Each side of a robot's shoulder is an open tray that needs a lid. One tray holds a running belt drive, the other a moving cable loop. The same lid should fit both; with two on each robot, that makes 1,600 a year.

Datum: the upper pulley's axis, on the tray's rim; x toward the lower pulley, z outward.
- Rim: two lobes of 73.5 mm radius, 150 mm apart, with a waist 120 mm wide between them.
- M4 threads at x = 0 and 150, y = ±66.5.
- Belt drive: pulleys at x = 0 and 148, up to 38 mm in radius; shaft ends reach z = 14.
- The cable loop stays below that.
- Technicians take the lid off to change the belt. No screw head may stand out.
- Flame rating V-0; IP40; knocks from hands and tools.

1,600 identical lids a year justify a mould, and because the rim is symmetrical about its long axis, one shape fits both sides. PC-ABS in a V0 grade meets the flame rating and stands knocks.

The lid is a shell of 2.5 mm, 18 mm deep. Its inside is at 15.5 mm, so 1.5 mm stays free over the shaft ends. The sides lean in by 0.05 mm for each mm of height, which lets the part leave the mould, and a 14 mm radius runs round the outer edge.

The four screws sit in notches that open toward the edge. Their heads bear on a 2.5 mm floor right on the rim, so tightening doesn't bend the shell, and they lie below the outer face. As the notches are open to the side and upward, the mould needs no slides.

The model, in CadQuery:

```python
"""Shoulder cover."""

import math
import cadquery as cq


def polar(r, degrees, centre=(0, 0)):
    return centre[0] + r * math.cos(math.radians(degrees)), centre[1] + r * math.sin(math.radians(degrees))


COVER_WALL = 2.5
J2_LOBES = 150
J2_LOBE_R = 73.5
J2_WAIST = 60
J2_RIM = 102
J2_OUTSIDE = 120


def lobes(span, r0, r1, waist, hollow):
    """Two round lobes, span apart along x, and the waist between them."""
    return [(0, 0, r0), (span / 2, -waist - hollow, -hollow), (span, 0, r1), (span / 2, waist + hollow, -hollow)]


def outline(circles, z, grow=0.0):
    """The wire at height z of a band laid counter-clockwise round circles (x, y, r), grown by so much all round."""
    normals = [math.degrees(math.atan2(b[1] - a[1], b[0] - a[0]) - math.acos((a[2] - b[2]) / math.dist(a[:2], b[:2])))
               for a, b in zip(circles, (*circles[1:], circles[0]))]
    wire = cq.Workplane("XY", origin=(0, 0, z))
    for i, (x, y, r) in enumerate(circles):
        enter, leave = normals[i - 1], normals[i]
        sweep = (leave - enter) % 360 if r > 0 else -((enter - leave) % 360)
        start, middle, end = [polar(r + grow, enter + sweep * f, (x, y)) for f in (0, 0.5, 1)]
        wire = wire.lineTo(*start) if i else wire.moveTo(*start)
        wire = wire.threePointArc(middle, end)
    return wire.close().val()


def prism(circles, *levels):
    """An outline carried through levels (height, growth)."""
    return cq.Workplane(obj=cq.Solid.makeLoft([outline(circles, z, grow) for z, grow in levels], True))


CLEARANCE = {2.5: 2.9, 3: 3.4, 4: 4.5, 5: 5.5, 6: 6.6, 8: 9, 12: 13.5}
J2_OUTLINE = lobes(J2_LOBES, J2_LOBE_R, J2_LOBE_R, J2_WAIST, 75)


def side_cover_skin(shape, deep, edge, grow=0.0):
    skin = prism(shape, (grow / 4, grow), (deep + grow, grow - 0.05 * deep))
    return skin.faces(">Z").edges().fillet(edge + grow)


J2_COVER_SCREWS = [(x, y) for x in (0, J2_LOBES) for y in (-66.5, 66.5)]


def notch(at, grow=0.0):
    """The pocket of a screw, open toward the cover's edge."""
    x, y = at
    z0, z1 = COVER_WALL - (COVER_WALL + 2) * (grow > 0), 50
    return prism([(x, y, 4.5), (x, y + math.copysign(22, y), 5.5)], (z0, grow), (z1, grow + 0.03 * (z1 - z0)))


# a cover's outside, and the room inside it, with its seat at z = 0
outside = side_cover_skin(J2_OUTLINE, J2_OUTSIDE - J2_RIM, 14)
room = side_cover_skin(J2_OUTLINE, J2_OUTSIDE - J2_RIM, 14, -COVER_WALL)
for at in J2_COVER_SCREWS:
    outside = outside.cut(notch(at))
    room = room.cut(notch(at, 2))

result = (
    outside.cut(room)
    .copyWorkplane(cq.Workplane("XY", origin=(0, 0, COVER_WALL)))
    .pushPoints(J2_COVER_SCREWS)
    .hole(CLEARANCE[4], COVER_WALL + 1)
)
```
